- Rear shell of a small aircraft's camera head. It tilts 90° downward between two fixed cheeks and holds the servo that turns it.
- Datum: centre of the tilt axis, looking toward -y; +x left.
- Cheeks: inner faces x ±12.1 on the axis, sloping away to ±12.4 at 9.6 mm radius; bores 8.2 mm through 1.1 mm walls. Both are split at the axis, so that the head is laid in before they close.
- Servo: x -7.3 to 6, y -11.4 to 4.4, z ±4.1, shaft on the axis toward +x.
- A 5 mm drive hub leaves on the left; a 1 mm lead and three 0.5 mm wires on the right.
- Front bezel: meets at y -11.6, where the outline runs from z -9.4 (22 wide) to 15.3 (23.2 wide). Fixing points x ±6, z 7.2, seats at y -10.9.
- A bracket stands at y 13.3; nothing may touch it at any tilt.
- Torque: up to 25 mN·m.
- One per craft, 100,000 a year.

The axis must be both bearing and passage, so the trunnions are hollow: 8 mm outside, 5.3 mm inside. The hub passes one and the leads the other, with walls of about 1.3 mm left. They run with 0.1 mm of play in the cheeks, and 10 mm shoulders keep the head central with about 0.23 mm at each side, since the cheeks' faces have sloped back to x ±12.23 at the edge of the bores.

The shell is ABS with 1 mm walls, moulded along the line of sight. The trunnions lie across that draw, so a slide on each side forms one with its bore.

The back face stands at y 8. As the head tilts, its lower rear corner sweeps a radius of √(8² + 9²) = 12.0 mm, and so clears the bracket by 1.3 mm even before rounding.

Ribs hold the servo with 0.12 mm above and below at their tips, and two more stop it from behind; they take its torque. Nothing in the shell stops it sideways or forward, so it is also glued in. Two 3 mm bosses carry the bezel's screws.

CAD program (CadQuery, mm):

```python
"""Camera housing."""

import math
import cadquery as cq

WALL, RIB, DRAFT, PLAY = 1.0, 1.0, 1.0, 0.1
BOSS_DRAFT = 0.6
SMALL_PILOT = 1.1
SMALL_BOSS = 3.2
CHEEK_X0 = 12.1
HEAD_SEAM = (-11.6, 11.6, 15.3, 11, -9.4, 2.8)
HEAD_BACK = (8, 11.1, 11, 10.6, -9, 2.8)
TRUNNION_D = 8
TRUNNION_BORE = 5.3
TRUNNION_X = 13.9
BEZEL_SCREWS = [(6, 7.2), (-6, 7.2)]
BEZEL_BOSS_Y = -10.9
SERVO_Y1 = 4.4
SERVO_H = 8.2


def slope(degrees):
    return math.tan(math.radians(degrees))


def peg(d, start, end, draft=BOSS_DRAFT):
    """A round post or core pin of diameter d at its start, narrowing toward its end."""
    start = cq.Vector(*start)
    axis = cq.Vector(*end) - start
    length = axis.Length
    return cq.Solid.makeCone(d / 2, d / 2 - length * slope(draft), length, start, axis)


def rib(x0, x1, z0, z1, tip_y, root_y):
    """A rib of that size at its tip, thickening toward its root."""
    width, height, length = x1 - x0, z1 - z0, root_y - tip_y
    growth = 2 * length * slope(BOSS_DRAFT)
    return (
        cq.Workplane("ZX", origin=((x0 + x1) / 2, tip_y, (z0 + z1) / 2))
        .rect(height, width)
        .workplane(offset=length)
        .rect(height + growth, width + growth)
        .loft(ruled=True)
    )


def head_section(row, by=0, shift=0):
    """The head's rounded outline across y, moved inward."""
    y, top_x, top_z, bottom_x, bottom_z, radius = row
    lean = (top_x - bottom_x) / (top_z - bottom_z)
    z0, z1 = bottom_z + by, top_z - by
    x0, x1 = (bottom_x + lean * (z - bottom_z) - by * math.hypot(1, lean) for z in (z0, z1))
    corners = [(x0, z0), (x1, z1), (-x1, z1), (-x0, z0)]
    wire = cq.Wire.makePolygon([cq.Vector(x, y + shift, z) for x, z in corners], close=True)
    return wire.fillet2D(radius - by, wire.Vertices())


def housing_body(by=0):
    """The head behind its bezel."""
    sections = [head_section(HEAD_SEAM, by, -0.2 if by else 0), head_section(HEAD_BACK, by, -by)]
    body = cq.Workplane(obj=cq.Solid.makeLoft(sections, True))
    return body.faces(">Y").edges().fillet(2.2 - by)


back, shelf = HEAD_BACK[0] - 0.6, SERVO_H / 2 + 0.12

housing = housing_body()
for side in (1, -1):
    housing = housing.union(
        peg(TRUNNION_D + 2, (side * (CHEEK_X0 - PLAY), 0, 0), (side * 10.4, 0, 0), -DRAFT)
    ).union(peg(TRUNNION_D, (side * 10.4, 0, 0), (side * TRUNNION_X, 0, 0)))
housing = housing.cut(housing_body(WALL))

for x, z in BEZEL_SCREWS:
    housing = housing.union(peg(SMALL_BOSS - 0.2, (x, BEZEL_BOSS_Y, z), (x, back, z), -BOSS_DRAFT))
housing = housing.union(rib(-3, 3, shelf, shelf + RIB, -5, back))
housing = housing.union(rib(-6, 5, -shelf - RIB, -shelf, -5, back))
for x in (-2.5, 1.5):
    housing = housing.union(rib(x, x + RIB, -shelf - 0.5, shelf + 0.5, SERVO_Y1 + 0.05, back))

for side in (1, -1):
    housing = housing.cut(
        peg(TRUNNION_BORE, (side * 9.3, 0, 0), (side * (TRUNNION_X + 1), 0, 0), -BOSS_DRAFT)
    )
pilots = (
    cq.Workplane("XZ", origin=(0, BEZEL_BOSS_Y, 0))
    .pushPoints(BEZEL_SCREWS)
    .circle(SMALL_PILOT / 2)
    .extrude(-6)
)
housing = housing.cut(pilots)

result = housing
```
